A flat crank sits on the flattened end of a crankshaft, against the shoulders where the two flats, 15 mm apart, end, and this part must keep it from tipping or sliding off. Taking the crank's outer face as datum, the 20 mm shaft ends 0.8 mm below it with an M8 thread on its axis, the eye round the shaft is 20.2 mm wide in a head 36 mm across, and a push rod sweeps past 12.5 mm above the face. That rod pulls with up to 103 N, 32 mm above the face, on a plate 8 mm thick; four are needed a year, for dry indoor use.

The part is a disc that bridges the eye and leaves the rod free. It is parted off from S355 bar and blackened.

At 26 mm diameter, with 0.5 mm chamfers, it bears on a ring 2.4 mm wide round the eye and stays within the crank's head. The rod's pull acts 36 mm from the middle of the plate and tips the crank with 103 × 0.036 = 3.7 N m. The cap presses the crank against the shaft's shoulders, which at their narrowest reach √(10² − 7.5²) = 6.6 mm to either side of the axis. To keep the crank from tipping over their edge, the screw must pull with 3.7 / 0.0066, about 560 N, little for an M8 screw.

The thickness is 5.5 mm, which leaves the rod 7 mm. It is enough to sink a countersunk head flush, in an 18.2 mm countersink over a 9 mm hole. A hexagon head on top would leave less than 3 mm.

The model, in build123d:

```python
"""End cap."""

import math
from functools import cache
from build123d import *

END_CAP_D, END_CAP_T = 26, 5.5
Z = Vector(0, 0, 1)


def tan(degrees):
    return math.tan(math.radians(degrees))


def facing(at, z, x=None):
    """A place at a point, with its z axis along z."""
    return Plane(origin=at, z_dir=z, x_dir=x).location


def hole(at, along, d, depth, **finish):
    return dict(at=tuple(at), along=tuple(along), d=d, depth=depth, **finish)


def drill(holes):
    """Drilled holes with their 118 degree point, tapped, reamed or countersunk."""
    for h in holes:
        r, point = h.get("ream", h["d"]) / 2, h["d"] / 2 / tan(59)
        side = [(h["tap"] / 2, 0), (h["tap"] / 2, h["tap_depth"]), (r, h["tap_depth"])] if "tap" in h else [(r, 0)]
        if "countersink" in h:
            side = [(h["countersink"] / 2, 0), (r, h["countersink"] / 2 - r)]
        section = Face(Wire.make_polygon([(u, 0, w) for u, w in [(0, -1), (side[0][0], -1), *side, (r, h["depth"] - point), (0, h["depth"])]]))
        add(facing(h["at"], h["along"]) * Solid.revolve(section, 360, Axis.Z), mode=Mode.SUBTRACT)


def stepped(*steps, edge=0.5, start=0):
    """A turned outline (d, z) from steps of (d, z at its end), with a chamfer on each outer corner. Bores take a negative edge."""
    line, z0 = [], start
    for k, (d, z1) in enumerate(steps):
        first = k == 0 or (steps[k - 1][0] - d) * edge < 0
        last = k == len(steps) - 1 or (steps[k + 1][0] - d) * edge < 0
        line += [(d - 2 * edge, z0), (d, z0 + abs(edge))] if first else [(d, z0)]
        line += [(d, z1 - abs(edge)), (d - 2 * edge, z1)] if last else [(d, z1)]
        z0 = z1
    return line


def turn(outside, inside=None, mode=Mode.ADD):
    """Revolves an outline (d, z), and the outline of its bore, about z."""
    inside = inside or [(0, outside[0][1]), (0, outside[-1][1])]
    revolve(Face(Wire.make_polygon([(d / 2, 0, z) for d, z in [*outside, *inside[::-1]]])), Axis.Z, mode=mode)


def turned(outlines, holes=()):
    with BuildPart() as piece:
        turn(*outlines)
        drill(holes)
    return piece.part


END_CAP, END_CAP_HOLES = (stepped((END_CAP_D, END_CAP_T)), None), [hole((0, 0, END_CAP_T), -Z, 9, END_CAP_T + 4, countersink=18.2)]


@cache
def make_end_cap():
    return turned(END_CAP, END_CAP_HOLES)


result = make_end_cap()
```
